A robot cell, 1,520 mm square, needs its top closed by two equal halves that let light in and that two people can lift on. Take the middle of the joint between the halves as datum, x along the joint. Each half rests on 40 mm wide frame rails at its outer edges and shares an 80 mm wide beam under the joint. Slots for M6 nuts, 8 mm wide, run 20 mm either side of the joint and 20 mm inside the outer edges. The corner posts are 80 mm square. Each half carries two signal lights with M30 stems, nuts 36 mm across flats below, near its outer corners and clear of the posts. It bears no load but its own weight and the lights. Hall at 15 to 30 °C; 48 pieces a year.

Light and safe handling point to polycarbonate, which does not shatter. Each half is one 6 mm sheet, 1,520 x 759 mm, routed with its film on. It weighs 8.3 kg. Each stops 1 mm short of the joint, so the two never press on each other.

All four edges are supported round a clear field of about 1,440 x 680 mm, and there the sheet sags some 3 mm under its own weight.

Six 6.6 mm holes follow the slots, three beside the joint and three along the outer edge. They leave 0.3 mm of play each way. Against aluminium, the sheet's end holes shift by about that much for 10 K; with a larger swing the pane bows a little. The 30.5 mm holes for the lights are at x = ±645, y = 645, so their nuts stay clear of the posts.

The part in CadQuery (millimetres):

```python
"""Roof panel."""

import cadquery as cq

SIDES = (-1, 1)
CLEAR = {3: 3.4, 4: 4.5, 5: 5.5, 6: 6.6, 8: 9, 10: 11}  # ISO 273 medium
GLAZING = 6
CELL = 40  # grid of the profile
HALF = 760  # half the cell's width and length
RAIL_SLOT = HALF - CELL / 2
DOME_AT = 645
DOME_THREAD = 30
ROOF_SCREWS = [*((x, CELL / 2) for x in (-RAIL_SLOT, 0, RAIL_SLOT)), *((x, RAIL_SLOT) for x in (-560, 0, 560))]

pane = (
    cq.Workplane("XY")
    .box(2 * HALF, HALF - 1, GLAZING, centered=(True, False, False))
    .translate((0, 1, 0))
    .edges("|Z")
    .fillet(3)
)
screw_holes = cq.Workplane("XY").pushPoints(ROOF_SCREWS).circle(CLEAR[6] / 2).extrude(GLAZING)
dome_holes = (
    cq.Workplane("XY")
    .pushPoints([(s * DOME_AT, DOME_AT) for s in SIDES])
    .circle((DOME_THREAD + 0.5) / 2)
    .extrude(GLAZING)
)

result = pane.cut(screw_holes).cut(dome_holes)
```
